Two million of these are needed a year, each to clamp one copper wire of 0.5 to 6 mm² in a terminal block. The datum is the centre of a roof of 1.9 mm radius, over a plastic boss about 2.4 mm across; the chamber is 5.4 mm wide. The top of a copper bar lies 5.35 mm below. Its opening is 3.3 mm wide, with a mouth rounded by 0.7 mm at the bar's top, and runs down to a lip 8.8 mm below the datum. There it reaches from 0.5 to 6.7 mm outward, and its outer wall leans 16° outward going up. The wire comes down along that wall and must be pressed on it; with no wire, the opening is shut. A pusher 2.8 mm wide, 2.2 to 3.8 mm outward, starts 3.05 mm below the datum and moves 3.2 mm down. That must clear 3.2 mm for the wire, and the spring must lift the pusher again. A wire may be pulled with 80 N.

The space suits a loop round the boss with two legs spread in the copper, so that no clamping force rests on plastic. The loop is 3.5 mm across outside. I use 0.28 mm stainless spring strip that yields at about 1600 MPa. The full stroke should take it to about 1400 MPa, an estimate to be tested, so thicker strip soon takes a set.

The bearing leg narrows from 5 to 2.2 mm, then has two ears, 5 mm across both, that stand on the bar beside the opening. The rounded mouth is 4.7 mm wide at the top, so each ear has only about 0.15 mm on the flat, and they must not be made narrower. Its foot curves back to the inner wall near the lip, so the whole leg can bow. The clamping leg narrows to a 3 mm tongue, which leaves 0.15 mm each side in the opening. The tongue curves upward where the pusher slides, so that it doesn't swing too steep to lift it. Its end turns down to the outer wall, and the sheared edge bites the wire when it is pulled. Cutting and bending from strip suits both shape and volume.

CAD program (build123d, mm):

```python
"""Clamp spring. The origin is the middle of the loop."""

from math import cos, radians, sin
from build123d import *

LOOP_R = 1.6
KNEE_R = 2.3
LEAN = 24
SPRING_T = 0.28
SPRING_W, WAIST_W, KNEE_W, TONGUE_W = 5, 2.2, 3.4, 3  # both legs taper, to share the bending with the loop
BEARING_LEG = [((SPRING_W, WAIST_W), 4), (SPRING_W, 1.05), (WAIST_W, 1.05), (WAIST_W, LOOP_R, -46), (WAIST_W, 1.1)]
CLAMPING_LEG = [(SPRING_W, LOOP_R, -201), ((SPRING_W, KNEE_W), 1.85), (KNEE_W, KNEE_R, 40), (TONGUE_W, 4.5, 39), (TONGUE_W, 0.3),
                (TONGUE_W, LOOP_R, -53), (TONGUE_W, 1.5)]  # inside the bar, the tip turns down to the contact wall


def end_widths(width):
    return width if isinstance(width, tuple) else (width, width)


def strip(start, heading, path, thickness):
    """A bent strip whose middle line leaves start (x, z) at the heading."""
    at, way = Vector(start), Vector(1, 0).rotate(Axis.Z, heading)
    with BuildPart() as leaf:
        for width, size, *bend in path:
            if bend:
                with BuildSketch(Plane.XZ):
                    with BuildLine():
                        arc = JernArc(at, way, size, *bend)
                    trace(line_width=thickness)
                extrude(amount=width / 2, both=True)
                at, way = arc @ 1, arc % 1
            else:
                first, last = end_widths(width)
                with BuildSketch(Plane((at.X, 0, at.Y), (way.X, 0, way.Y), (-way.Y, 0, way.X))):
                    Polygon((0, -first / 2), (size, -last / 2), (size, last / 2), (0, first / 2), align=None)
                extrude(amount=thickness / 2, both=True)
                at += way * size
    return leaf.part


root = (-LOOP_R * cos(radians(LEAN)), -LOOP_R * sin(radians(LEAN)))
with BuildPart() as spring:
    add(strip(root, LEAN - 90, BEARING_LEG, SPRING_T))
    add(strip(root, LEAN + 90, CLAMPING_LEG, SPRING_T))

result = spring.part
```
